Each of a drone's two legs needs a root that fixes it under the hub and lets it be removed. The hub's flat underside is z = 0, and x runs outward from the hub's axis. Four M3 bolts come through it at x = 55 and 103, y = ±16, into clamps 8 mm thick along x. A 12 mm rail, fitted after these bolts, runs fore and aft below them, its axis at x = 50, z = -30. The leg is an 18 mm tube whose axis leaves the underside at x = 68 and leans 30° outward from vertical. The tube starts 11 mm down that axis and has a 3.4 mm fore-and-aft hole 7 mm from its upper end. Its foot is 383 mm down the axis and may take 221 N upward in a hard landing, as far as 170 mm fore or aft of the leg. Twenty are needed a year, for outdoor use.

The landing load tries to lever the bracket off: 221 N acts 153 mm beyond its outer edge, and the inner bolts hold 52 mm inside that edge. They take 221 × 153 / 52 = 650 N, or 325 N each. A load 170 mm forward adds 221 × 150 / 36 = 920 N on two bolts. M3 carries the sum, 785 N.

I mill it from solid 6061-T6, so the angled socket and the flange need no weld. The 5 mm flange has two 8 mm bars that match the clamps above. A solid wedge joins it to the socket.

The socket is 24 mm outside with an 18.1 mm bore, 36 mm deep. A 1.5 mm slit and a pinch bolt in a 10 mm lug take up the play, and a cross bolt stops the tube from pulling out. The slit follows the arc of a 63 mm saw centred 38 mm from the leg's axis. The centre stays 15 mm from the lug, which leaves 30 mm for the arbor's collar, and the saw cuts the slit in one pass. A 50 mm saw centred 30 mm out can't cut it: its centre comes 7 mm from the lug, which leaves 14 mm for the collar, and the saw's bore alone is 13 mm. A 0.5 mm lead-in helps the tube enter.

The part in CadQuery (millimetres):

```python
"""Leg bracket. A flange under the clamps, with a slit socket at the leg's splay.

The origin is where the leg's axis leaves the hub's underside, 68 mm out from the hub's axis."""

import math

import cadquery as cq

M3_CLEAR = 3.4
CLAMP_BOLTS = 32
ROOT_CLAMPS = (55, 103)
LEG_D, LEG_SPLAY, LEG_ROOT_X = 18, 30, 68
LEG_FLANGE_T, LEG_FLANGE_W, LEG_BAR_W, LEG_FLANGE_FILLET, LEG_HEEL = 5, 40, 8, 3.2, -9
LEG_SPAN = (ROOT_CLAMPS[0] - LEG_ROOT_X - LEG_BAR_W / 2, ROOT_CLAMPS[1] - LEG_ROOT_X + LEG_BAR_W / 2)
SOCKET_D, SOCKET_FLOOR, SOCKET_NECK, SOCKET_END, LEG_CROSS_BOLT, LEG_PINCH_BOLT = 24, 11, 24, 47, 18, 41
LUG_W, LUG_OUT, LUG_FILLET, PINCH_OUT, SLIT_W = 10, 23, 6.2, 19, 1.5
SOCKET_BORE, SOCKET_LEAD_IN = LEG_D + 0.1, 0.5
SLIT_SAW_D, SLIT_SAW_OUT, SLIT_SAW_END = 63, 38, 40  # far enough out for the arbor's collar to pass the lug


def along_leg(shape):
    """Turns a shape so that z runs down the leg's axis from the hub's underside, x inward and down."""
    return shape.rotate((0, 0, 0), (0, 1, 0), 180 - LEG_SPLAY)


def neck_z(x):
    """The height of the socket's neck plane at x."""
    splay = math.radians(LEG_SPLAY)
    return (x * math.sin(splay) - SOCKET_NECK) / math.cos(splay)


LEG_BOLTS = [(r - LEG_ROOT_X, s * CLAMP_BOLTS / 2) for r in ROOT_CLAMPS for s in (1, -1)]


def leg_flange():
    bars = (
        cq.Workplane("XY")
        .pushPoints([(r - LEG_ROOT_X, 0) for r in ROOT_CLAMPS])
        .rect(LEG_BAR_W, LEG_FLANGE_W)
        .extrude(-LEG_FLANGE_T)
    )
    return (
        cq.Workplane("XY")
        .moveTo(sum(LEG_SPAN) / 2, 0)
        .rect(LEG_SPAN[1] - LEG_SPAN[0], SOCKET_D)
        .extrude(-LEG_FLANGE_T)
        .union(bars)
        .edges("|Z")
        .filter(lambda e: abs(e.Center().y) < SOCKET_D / 2 + 1)
        .fillet(LEG_FLANGE_FILLET)
        .faces(">Z")
        .workplane(origin=(0, 0, 0))
        .pushPoints(LEG_BOLTS)
        .hole(M3_CLEAR)
    )


def leg_socket():
    length = SOCKET_END - SOCKET_NECK
    lug = (
        cq.Workplane("XY", origin=(0, 0, SOCKET_NECK))
        .moveTo(LUG_OUT / 2, 0)
        .rect(LUG_OUT, LUG_W)
        .extrude(length)
    )
    return (
        cq.Workplane("XY", origin=(0, 0, SOCKET_NECK))
        .circle(SOCKET_D / 2)
        .extrude(length)
        .union(lug)
        .edges("|Z and (not >X)")
        .fillet(LUG_FILLET)
    )


body = (
    cq.Workplane("XZ")
    .polyline([
        (LEG_HEEL, 0),
        (LEG_SPAN[1], 0),
        (LEG_SPAN[1], neck_z(LEG_SPAN[1])),
        (LEG_HEEL, neck_z(LEG_HEEL)),
    ])
    .close()
    .extrude(SOCKET_D / 2, both=True)
)
bore = (
    cq.Workplane("XZ")
    .polyline([
        (0, SOCKET_FLOOR),
        (SOCKET_BORE / 2, SOCKET_FLOOR),
        (SOCKET_BORE / 2, SOCKET_END - SOCKET_LEAD_IN),
        (SOCKET_BORE / 2 + SOCKET_LEAD_IN, SOCKET_END),
        (0, SOCKET_END),
    ])
    .close()
    .revolve(360, (0, 0), (0, 1))
)
slit = (
    cq.Workplane("XZ")
    .center(SLIT_SAW_OUT, SLIT_SAW_END + SLIT_SAW_D / 2)
    .slot2D(2 * SLIT_SAW_D, SLIT_SAW_D, 90)
    .extrude(SLIT_W / 2, both=True)
)
bolts = (
    cq.Workplane("XZ")
    .pushPoints([(0, LEG_CROSS_BOLT), (PINCH_OUT, LEG_PINCH_BOLT)])
    .circle(M3_CLEAR / 2)
    .extrude(SOCKET_D, both=True)
)

result = (
    body.union(leg_flange())
    .union(along_leg(leg_socket()))
    .cut(along_leg(bore))
    .cut(along_leg(slit))
    .cut(along_leg(bolts))
)
```
